A robot arm has to stand on an aluminium deck whose threads don't match the arm's foot. This part joins them. Datum: the arm's vertical axis, which falls on a deck thread.

- Deck: M6 threads, 11.5 mm deep, every 25 mm in x and y. The deck ends at y -87.5.
- Foot: 149 mm across, with a 7 mm flange and M6 x 16 screws on a 132 mm circle at 0, 45, 135, 180, 225 and 315 degrees. A 5 mm dowel sits at x 0, y 66.
- Peak moment from the arm: 157 N m, in any direction.
- The arm is taken off for service.
- Damp greenhouse air; 40 a year.

The foot's screws reach 9 mm below its flange, so a 10 mm plate gives them full thread without touching the deck. S235 keeps those threads sound when the arm comes off repeatedly. About the x axis four screws share the moment: 157 / (4 x 0.0467) = 840 N each. About the y axis all six share it, and the same four bear half as much. The worst axis therefore lies 27 degrees from x, where one screw takes 840 x sqrt(1 + 0.5^2) = 940 N.

The outline, 300 x 315 mm, leaves room outside the foot for a square of clearance holes at ±125 mm, on the deck's 25 mm pitch. Two rows of five screws 250 mm apart, with one more between them, keep the pull on a deck screw to about 126 N sideways and 160 N lengthways. The plate overhangs the deck's edge by 70 mm; the holes there stay empty.

The blank is laser-cut. Holes are drilled in a jig, and the two for dowels are reamed. One dowel alone doesn't bring the arm back to the same place: the screws have 0.3 mm of play in the foot's 6.6 mm holes, so the foot can turn about it by 0.3 / 122 rad, or 0.14 degrees, either way. That is 2.5 mm per metre of reach. A second 5 mm dowel therefore stands at x 61, y -25.3, midway between two screws and 110 mm from the first. The foot's designer is asked for a slot there, 5.05 mm wide and 5.5 mm long, pointing at the first dowel; without it the foot doesn't seat, and a round hole could bind if the jig's spacing is slightly out. With 0.025 mm of play either way at each dowel, the foot can still turn by 0.05 / 110 rad, which is under 0.5 mm per metre. Both rims are chamfered 0.5 mm. The steel is phosphated, but that layer is porous and keeps damp air off only when sealed: the plate is dipped in rust-preventing wax afterwards, and waxed again whenever the arm comes off. The foot's screws go in with thread locker, which doesn't hold on wax, so their six threads are degreased each time before the screws go in.

CAD program (build123d, mm):

```python
"""Arm plate."""

import math
from build123d import *

CLEAR = {2.5: 2.9, 3: 3.4, 4: 4.5, 5: 5.5, 6: 6.6, 8: 9, 10: 11}
EDGE_BREAK = 0.5
HOLE_BREAK = 0.3


def ring(radius, count, start=0):
    return [(radius * math.cos(a), radius * math.sin(a)) for a in (math.radians(start + 360 * k / count) for k in range(count))]


def both(value, about=0):
    return (about - value, about + value)


GRID = 25
PLATE_L = 300
PLATE_W = 315
PLATE_T = 10
PLATE_HOLES = [(GRID * i, GRID * k) for i in range(-5, 6) for k in range(-5, 6) if 5 in (abs(i), abs(k))]
FOOT_BOLT_R = 66
FOOT_DOWELS = [(0, 66), (61, -25.3)]  # the second keeps the foot from turning about the first
FOOT_BOLTS = [spot for spot in ring(FOOT_BOLT_R, 8) if abs(spot[0]) > 1]
CENTRED_DOWN = (Align.CENTER, Align.CENTER, Align.MAX)
CUT = Mode.SUBTRACT


def above(z):
    """A face that looks up at z; holes are sunk against the way that a face looks."""
    return Pos(0, 0, z)


def on(face, spots):
    return [face * Pos(*spot) for spot in spots]


def drill(places, d, depth):
    with Locations(*places):
        Cylinder(d / 2, depth, align=CENTRED_DOWN, mode=CUT)


def break_holes(places, d):
    with Locations(*places):
        Cone(d / 2 - HOLE_BREAK, d / 2 + HOLE_BREAK, 2 * HOLE_BREAK, align=CENTRED_DOWN, mode=CUT)


def block(xs, ys, zs, r=0, face=Location(), mode=Mode.ADD):
    """A box between the given bounds, its upright edges rounded by r."""
    with BuildSketch(Plane(face * Pos(sum(xs) / 2, sum(ys) / 2, zs[0]))) as plan:
        RectangleRounded(xs[1] - xs[0], ys[1] - ys[0], r) if r else Rectangle(xs[1] - xs[0], ys[1] - ys[0])
    extrude(plan.sketch, zs[1] - zs[0], mode=mode)


with BuildPart() as plate:
    block(both(PLATE_L / 2), both(PLATE_W / 2), (0, PLATE_T), 2)
    chamfer(plate.faces().filter_by(Plane.XY).edges(), EDGE_BREAK)
    drill(on(above(PLATE_T), PLATE_HOLES), CLEAR[6], PLATE_T)
    break_holes(on(above(PLATE_T), PLATE_HOLES), CLEAR[6])
    drill(on(above(PLATE_T), FOOT_BOLTS), 6, PLATE_T)
    drill(on(above(PLATE_T), FOOT_DOWELS), 5, PLATE_T)

result = plate.part
```
